A microphone's capsule weighs about 25 g and has to stand above a circuit board, held through a soft silicone bush. This part carries the bush.

Datum: the board's top face, on the microphone's axis.

- Two M2 x 6 screws, 24 mm apart, go through the 1.6 mm board into tapped steel tabs and can hold this part too.
- The bush is buttoned into a wall 1.6 mm thick whose top face is 16 mm up. Its waist is oblong, 9.0 by 6.4 mm, with the long way in line with the screws. It should sit with slight squeeze, and must not turn, as it aims the capsule.
- The bush's lips, above and below the wall, are 11.5 across and 2.5 thick.
- Two switches stand on the board with their inner faces 13.2 mm from the axis, 45 degrees off the screw line.
- The microphone may be used upside down.
- Quantity: 20,000 a year.

The bush needs a thin wall with free space under it, so the part is a hollow turret on a flat foot. The turret is 17 mm across at the board and 15.6 at the top. That keeps it 4.7 mm clear of the switches and gives both faces draft for moulding.

Inside, 12.4 mm across at the roof leaves the bush's lower lip 0.45 mm all round. The roof is 1.6 mm thick, like the rest, so it cools evenly. Its slot is 8.6 by 6 mm, which squeezes the waist by 0.4 mm each way, and its oblong shape stops the capsule from turning.

The foot is a strip 30 by 6 mm with two 2.2 mm holes. It uses the board's own screws, so the bracket adds no fasteners.

ABS is enough for 25 g indoors and moulds cheaply; black shows least through a grille. The top's outer edge is rounded by 1.5 mm.

CAD program (CadQuery, mm):

```python
"""Bracket."""

import cadquery as cq

SCREW_X = 12
BOARD_HOLE = 2.2
BRACKET_RADII, BRACKET_H, BRACKET_WALL, BRACKET_SLOT = (8.5, 7.8), 16, 1.6, (8.6, 6)


def turned(*points):
    """Revolves an outline of (radius, height) about Z."""
    return cq.Workplane("XZ").polyline(points).close().revolve(360, (0, 0, 0), (0, 1, 0))


def bracket_room():
    roof = BRACKET_H - BRACKET_WALL
    room = turned(
        (0, 0), (BRACKET_RADII[0] - BRACKET_WALL, 0), (BRACKET_RADII[1] - BRACKET_WALL, roof), (0, roof)
    )
    room = room.faces(">Z").edges().fillet(0.4)
    slot = cq.Workplane("XY", origin=(0, 0, roof)).slot2D(*BRACKET_SLOT).extrude(BRACKET_WALL)
    return room.union(slot)


bracket = (
    cq.Workplane("XY")
    .slot2D(2 * SCREW_X + 6, 6)
    .extrude(BRACKET_WALL, taper=2)
    .union(turned((0, 0), (BRACKET_RADII[0], 0), (BRACKET_RADII[1], BRACKET_H), (0, BRACKET_H)))
    .faces(">Z")
    .edges()
    .fillet(1.5)
    .cut(bracket_room())
    .faces("<Z")
    .workplane(origin=(0, 0, 0))
    .rarray(2 * SCREW_X, 1, 2, 1)
    .hole(BOARD_HOLE)
)

result = bracket
```
